Under the boom of an outdoor walking robot hangs an ultrasonic sensor, 20 mm thick, 70 mm long and 35 g in mass, that watches the ground beside a leg. It needs a holder that starts square to the boom's flat underside and ends pointing 35 degrees away from that line. An M5 × 10 screw comes down through the boom's 2 mm wall into the holder, and the sensor brings an M5 stud 8 mm long. One holder is made each year.

The sensor weighs next to nothing, so the holder only has to survive knocks and keep its aim. A single bent rod does that with no joints.

I take 12 mm rod in 5052-H32, which bends cold more readily than 6061-T6, and bend it once by 35 degrees on a 30 mm centreline radius.

Both ends are tapped M5, 10 mm deep. That takes the sensor's 8 mm stud and the 8 mm of screw that comes through the boom's wall. The tapping drill goes 13 mm deep, so each end needs a straight length: 30 mm at the boom and 22 mm at the sensor keep both holes out of the bend. Around the thread 3.5 mm of wall remains.

The flat end of the rod seats on the boom, and the screw lets the stalk be turned to its heading before it is tightened.

The part in FreeCAD (millimetres):

```python
"""Boom stalk."""

import math
import FreeCAD as App
import Part
from FreeCAD import Vector

PITCH = {3: 0.5, 4: 0.7, 5: 0.8, 6: 1, 8: 1.25, 10: 1.5, 12: 1.5, 16: 1.5}
STALK_D, STALK_R, STALK_TAP = 12, 30, 10
BOOM_STALK = (30, 35, 22)


def core(d):
    return round(d - PITCH[d], 1)


def tap_drill_depth(d, depth):
    return depth + math.ceil(3 * PITCH[d])


def thread_cutter(d, depth):
    """A blind tapped hole below z = 0, with its deeper core hole."""
    deep = tap_drill_depth(d, depth)
    point = 0.3 * core(d)
    thread = Part.makeCylinder(d / 2, depth, Vector(0, 0, -depth))
    drill = Part.makeCylinder(core(d) / 2, deep - depth, Vector(0, 0, -deep))
    drill_point = Part.makeCone(0, core(d) / 2, point, Vector(0, 0, -deep - point))
    return thread.multiFuse([drill, drill_point]).removeSplitter()


def stalk_tip(first, angle, last):
    """The far end of a rod that rises along z and bends toward x."""
    bend = App.Placement(Vector(STALK_R, 0, first), App.Rotation(Vector(0, 1, 0), angle))
    return bend * App.Placement(Vector(-STALK_R, 0, last), App.Rotation())


def stalk(first, angle, last):
    """A bent rod, tapped at both ends, that carries the sensor. Drawn upside down: its boom end is z = 0, and +z points away from the boom."""
    tip = stalk_tip(first, angle, last)
    circle = Part.Circle(Vector(0, 0, first), Vector(0, 0, 1), STALK_D / 2)
    section = Part.Face(Part.Wire(circle.toShape()))
    bend = section.revolve(Vector(STALK_R, 0, first), Vector(0, 1, 0), angle)
    end = Part.makeCylinder(STALK_D / 2, last, Vector(0, 0, -last)).transformed(tip.toMatrix())
    rod = Part.makeCylinder(STALK_D / 2, first).multiFuse([bend, end]).removeSplitter()

    cutter = thread_cutter(5, STALK_TAP)
    for place in (App.Placement(Vector(0, 0, 0), App.Rotation(Vector(1, 0, 0), 180)), tip):
        rod = rod.cut(cutter.transformed(place.toMatrix()))
    return rod


result = stalk(*BOOM_STALK)
Part.show(result)
```
